An ROV needs something to grip when it plugs a cable into a seabed station. The part mounts on the back of the connector, on a flat titanium plate 30 wide and 8 thick, with two 9 mm holes 104 apart; M8 x 25 screws come through from behind. Taking that plate's face as datum, the ISO 13628-8 jaw closes on a bar 19 thick, and its finger, up to 25 thick and 75 wide, must pass between bar and plate. The arm pulls with 450 N to unmate and may lean 2.2 kN sideways on the bar. It has to show up on camera, and work at 300 bar for five years. We make 30 a year.

Acetal does not corrode, is kind to the jaws and comes in orange right through, so scratches don't hide it from the camera. At this number it is milled out of 30 mm plate.

It is a closed D, 125 long and 63 high. The bar is 19 thick, and the opening of 87 x 32 passes the jaw's finger. A 12 mm base ties the two 19 mm arms together.

The sideways push is the hard case. It acts 53.5 above the plate and bends both arms: 2,200 × 53.5 / 5,700 = 21 MPa, about a third of yield.

Each arm is tapped M8, 20 deep, for the 17 of screw that comes through. A 5 mm vent runs from the bar's face into each hole, so no air is trapped at 300 bar. Corners are rounded to 6 and edges chamfered by 1.5.

The model, in OpenSCAD:

```openscad
// Handle.

$fn = 96;
eps = 0.01;

// D-handle, ISO 13628-8
HANDLE_L = 125;
HANDLE_W = 30;
HANDLE_H = 63;
HANDLE_BAR = 19;
HANDLE_BASE = 12;
HANDLE_ARM = 19;
HANDLE_CORNER = 6;
HANDLE_EDGE = 1.5;
HANDLE_SCREW = 52;
HANDLE_VENT_D = 5;  // from the bar's face into each screw's hole
HANDLE_TAP_D = 8;
PITCH = 1.25;
HANDLE_TAP = [20, 24];

WINDOW_L = HANDLE_L - 2 * HANDLE_ARM;
WINDOW_H = HANDLE_H - HANDLE_BASE - HANDLE_BAR;

// Rectangle with rounded corners, centred in x and standing on y = 0, grown by grow all round
module outline(l, h, grow = 0) {
    hull()
        for (x = [-l / 2 + HANDLE_CORNER, l / 2 - HANDLE_CORNER], y = [HANDLE_CORNER, h - HANDLE_CORNER])
            translate([x, y])
                circle(HANDLE_CORNER + grow);
}

module body() {
    hull() {
        linear_extrude(HANDLE_W - 2 * HANDLE_EDGE, center = true)
            outline(HANDLE_L, HANDLE_H);
        linear_extrude(HANDLE_W, center = true)
            outline(HANDLE_L, HANDLE_H, -HANDLE_EDGE);
    }
}

// The hand's opening, flared at both faces to chamfer its edges
module window() {
    translate([0, HANDLE_BASE, 0]) {
        linear_extrude(HANDLE_W + 2 * eps, center = true)
            outline(WINDOW_L, WINDOW_H);
        for (side = [0, 1])
            mirror([0, 0, side])
                hull() {
                    translate([0, 0, HANDLE_W / 2 - HANDLE_EDGE])
                        linear_extrude(eps)
                            outline(WINDOW_L, WINDOW_H);
                    translate([0, 0, HANDLE_W / 2 + eps])
                        linear_extrude(eps)
                            outline(WINDOW_L, WINDOW_H, HANDLE_EDGE + eps);
                }
    }
}

// Flat-ended hole into the base, along +y
module bore(d, depth) {
    translate([0, -eps, 0])
        rotate([-90, 0, 0])
            cylinder(d = d, h = depth + eps);
}

// Blind tapped hole: the thread, and the tap drill beyond it
module tap(d, depths, pitch) {
    bore(d - pitch, depths[1]);
    bore(d, depths[0]);
}

difference() {
    body();
    window();
    for (x = [-HANDLE_SCREW, HANDLE_SCREW])
        translate([x, 0, 0]) {
            tap(HANDLE_TAP_D, HANDLE_TAP, PITCH);
            bore(HANDLE_VENT_D, HANDLE_H + eps);
        }
}
```
